Four feet fix a 6.2 kg switch to a vertical panel, one at each corner, and all should be the same piece. Take the panel as one datum and the switch's flat steel side face, square to it, as the other. Two M6 tie rods stick out of the side face 22 and 38 mm from the panel, and their nuts will clamp the foot. An M10 panel bolt stands 16.5 mm out from the side face, in line with the rods. The fitter starts the left bolts first, then slides the switch under them. The right bolts then go in straight from the front, past the rod ends, which stand 9.5 mm out from the side face there, and the switch is centred and tightened. Hard use of the handle pulls a foot off the panel with up to about 430 N. More than 20 mm from the panel, keep within 13 mm either side of the rod line, because live parts are near. The yearly need is 20,000.

An angle does the job: one leg under the tie nuts, one flange on the panel. At 20,000 a year it comes from a progressive die in 2.5 mm DC01, zinc plated, with an inside bend radius of one thickness.

The flange is 33 mm wide and reaches 29 mm. Its 11 mm slot is open at the outer end, so the foot slides under a started bolt. The slot's round end is centred 14.5 mm from the side face, 2 mm past the bolt's place. With the slot's 0.5 mm of play, the switch can thus stand 2.5 mm left of centre while the right bolts go in. Their heads, at most 18.5 mm across corners, then come no nearer the side face than 16.5 + 2.5 − 9.25 = 9.75 mm, and just pass the rod ends at 9.5 mm.

From the bolt head's edge to the middle of the leg's thickness is 7.25 mm, so 430 N bends the flange to 430 × 7.25 / (33 × 2.5² / 6) ≈ 91 MPa, below yield.

The leg is 46 mm high with two 6.6 mm holes. It narrows from 33 to 22 mm to stay clear of the live side. The piece is symmetrical, so it fits all four corners.

The part in FreeCAD (millimetres):

```python
"""Foot."""

import math

import FreeCAD as App
import Part
from FreeCAD import Vector

PITCH = 80
BLOCK_W = 60
TIE_F = (22, 38)
M6_HOLE = 6.6
SHEET_T = 1.5
SIDE_T = 3
SIDE_X = PITCH + BLOCK_W / 2 + SHEET_T + SIDE_T  # outer face of the side plates
FOOT_T, FOOT_REACH, FOOT_W, FOOT_SLOT, MOUNT_X = 2.5, 29, 33, 11, 131
SLOT_X = MOUNT_X - 2
FOOT_LEG, FOOT_LEG_W, FOOT_TAPER = 46, 22, (12, 22)

X, Y, Z = Vector(1, 0, 0), Vector(0, 1, 0), Vector(0, 0, 1)


def outline(u_dir, corners, holes=()):
    """An upright flat shape from its rounded corners and its holes (u, v, diameter), u along u_dir and v along Z."""
    points = [u_dir * u + Z * v for u, v, r in corners]
    arcs = []
    starts, ends = [], []
    for i, (u, v, r) in enumerate(corners):
        p = points[i]
        if not r:
            starts.append(p)
            ends.append(p)
            arcs.append(None)
            continue
        back = (points[i - 1] - p).normalize()
        ahead = (points[(i + 1) % len(points)] - p).normalize()
        half = back.getAngle(ahead) / 2
        setback = r / math.tan(half)
        middle = p + (back + ahead).normalize() * (r / math.sin(half) - r)
        starts.append(p + back * setback)
        ends.append(p + ahead * setback)
        arcs.append(Part.Arc(starts[-1], middle, ends[-1]).toShape())

    edges = []
    for i, arc in enumerate(arcs):
        if arc:
            edges.append(arc)
        edges.append(Part.LineSegment(ends[i], starts[(i + 1) % len(starts)]).toShape())
    wires = [Part.Wire(edges)]
    for u, v, d in holes:
        wires.append(Part.Wire(Part.makeCircle(d / 2, u_dir * u + Z * v, u_dir.cross(Z))))
    return Part.makeFace(wires, "Part::FaceMakerBullseye")


def angle(reach, leg, t):
    """Section of a strip bent square with an inside radius of one thickness."""
    return outline(X, [(0, 0, 2 * t), (reach, 0, 0), (reach, t, 0), (t, t, t), (t, leg, 0), (0, leg, 0)])


FOOT_EDGE = [(FOOT_W / 2, FOOT_TAPER[0], 5), (FOOT_LEG_W / 2, FOOT_TAPER[1], 5), (FOOT_LEG_W / 2, FOOT_LEG, 6)]

section = angle(FOOT_REACH, FOOT_LEG, FOOT_T)
edge = [(FOOT_W / 2, 0, 0), *FOOT_EDGE]
leg = outline(Y, edge + [(-u, v, r) for u, v, r in edge[::-1]], [(0, f, M6_HOLE) for f in TIE_F])

foot = section.translated(Y * (-FOOT_W / 2)).extrude(Y * FOOT_W)
foot = foot.common(leg.extrude(X * FOOT_REACH))

# slot, open at the tip of the foot
slot_end = SLOT_X - SIDE_X
foot = foot.cut(Part.makeCylinder(FOOT_SLOT / 2, FOOT_T, Vector(slot_end, 0, 0)))
foot = foot.cut(Part.makeBox(FOOT_REACH - slot_end, FOOT_SLOT, FOOT_T, Vector(slot_end, -FOOT_SLOT / 2, 0)))

result = foot.removeSplitter()
Part.show(result)
```
